Axle for a driven wheel on a solar cleaning robot. A chain turns it inside a sealed case, and the wheel runs outside. Datum: the inboard face of the case wall, inboard positive.

- Bearings 17 × 35 × 10, at -22 to -12 and at 168 to 178.
- Lip seal for a 20 mm shaft, at -11 to -5.
- Wheel: hub web 22 mm wide, centred at 115, bore 20 with a 6 mm keyway. It must not move sideways.
- Sprocket: hub from -51 to -25, bore 14 with a 5 mm keyway, 24 teeth on a pitch diameter of 73, chain at -48.4. A 3 mm ring lies between it and the bearing.
- Chain pull 500 N, twice that at peak; wheel load 250 N.
- The axle, with its wheel on, is slid from inboard into the outer bearing, which is already fitted. The inner bearing then goes over the other end, in its own housing.
- Rain and dust, -20 to +60 °C; 400 a year.

The axle gets wet and a seal runs on it, so it is turned from stainless 303 and needs no coating. It steps from 14 to 17 to 20 mm and back to 17, which lets everything go on from its ends.

The 20 mm part begins at -12, so the bearing's inner ring seats against it. An M5 thread in the end pulls sprocket, ring and bearing onto that shoulder. The inner shoulder stops 0.5 mm short of its bearing, so heat and tolerances can't jam the pair. Journals are 16.99 mm and slide in, which keeps assembly forces off the balls.

Circlip grooves on both faces of the hub web hold the wheel, and an 18 mm keyway drives it.

The weakest place is the 14 mm seat. With 500 N, 24 mm from its shoulder, it sees about 50 MPa in bending. The same pull at the sprocket's radius of 36.5 mm is a torque of 18 N m, which adds 37 MPa in shear. Together they come to about 80 MPa, 160 at peak, which 303 takes: soft bar yields at about 200.

The model, in CadQuery:

```python
"""Far axle."""

import cadquery as cq

PLATE = 8
PITCH = {3: 0.5, 4: 0.7, 5: 0.8, 6: 1, 8: 1.25, 10: 1.5}
HUB_WEB = 22
AXLE_D = 20
WHEEL_Y, CHANNEL_Y, FAR_INSET = 55, 104, 60
BEARING_BORE = 17
BEARING_SEAT = 4
HOUSING_L = 16
SHOULDER_Y, END_PLAY = -PLATE - BEARING_SEAT, 0.5
SPROCKET_BORE, SPROCKET_L = 14, 26
WHEEL_CHAIN_Y = -51
KEY_DEPTH = {5: (3, 2.3), 6: (3.5, 2.8)}  # DIN 6885: in the shaft, in the hub
CLIP_GROOVE_D = 19
CLIP_GROOVE_W = 1.3

BAR = AXLE_D - 0.03
JOURNAL = BEARING_BORE - 0.01
SEAT = SPROCKET_BORE - 0.02
EDGE, RELIEF_W, RELIEF = 0.5, 1.3, 0.2
END_TAP, END_TAP_DEPTH, END_DRILL_DEPTH = 5, 13, 17


def shaft_profile(start, steps, grooves):
    """The half section of a stepped shaft: steps are (diameter, z of its end); each is chamfered, and relieved at its shoulder."""
    z, points = start, []
    for k, (d, end) in enumerate(steps):
        before, after = steps[k - 1][0] if k else 0, steps[k + 1][0] if k + 1 < len(steps) else 0
        r, under = d / 2, d / 2 - RELIEF
        points += [(r - EDGE, z), (r, z + EDGE)] if before < d else [(under, z), (under, z + RELIEF_W), (r, z + RELIEF_W)]
        for g in (g for g in grooves if z < g < end):
            points += [(r, g), (CLIP_GROOVE_D / 2, g), (CLIP_GROOVE_D / 2, g + CLIP_GROOVE_W), (r, g + CLIP_GROOVE_W)]
        points += [(r, end - EDGE), (r - EDGE, end)] if after < d else [(r, end - RELIEF_W), (under, end - RELIEF_W), (under, end)]
        z = end
    return [(0, start)] + points + [(0, z)]


SPROCKET_SHOULDER = WHEEL_CHAIN_Y + SPROCKET_L
SPROCKET_END = [(SEAT, SPROCKET_SHOULDER + 0.5), (JOURNAL, SHOULDER_Y)]  # the end screw clamps sprocket, distance ring and bearing on the shoulder
SPROCKET_KEY = (5, 20, WHEEL_CHAIN_Y + SPROCKET_L / 2 - 0.5, SPROCKET_BORE)

wheel, bearing = WHEEL_Y + FAR_INSET, CHANNEL_Y + FAR_INSET
start = WHEEL_CHAIN_Y + 0.5
steps = SPROCKET_END + [(BAR, bearing + BEARING_SEAT - END_PLAY), (JOURNAL, bearing + HOUSING_L + 1)]
grooves = [wheel - HUB_WEB / 2 - CLIP_GROOVE_W, wheel + HUB_WEB / 2]
keys = [(6, 18, wheel, AXLE_D), SPROCKET_KEY]

piece = cq.Workplane("XZ").polyline(shaft_profile(start, steps, grooves)).close().revolve(360, (0, 0), (0, 1))

# keyways
for width, length, z, d in keys:
    keyway = (
        cq.Workplane("YZ")
        .workplane(offset=d / 2 - KEY_DEPTH[width][0])
        .center(0, z)
        .slot2D(length, width, 90)
        .extrude(width)
    )
    piece = piece.cut(keyway)

# tapped hole for the end screw
core = (END_TAP - PITCH[END_TAP]) / 2
tapped_hole = (
    cq.Workplane("XZ")
    .polyline([
        (0, start),
        (END_TAP / 2, start),
        (END_TAP / 2, start + END_TAP_DEPTH),
        (core, start + END_TAP_DEPTH),
        (core, start + END_DRILL_DEPTH),
        (0, start + END_DRILL_DEPTH + 0.6 * core),
    ])
    .close()
    .revolve(360, (0, 0), (0, 1))
)

result = piece.cut(tapped_hole)
```
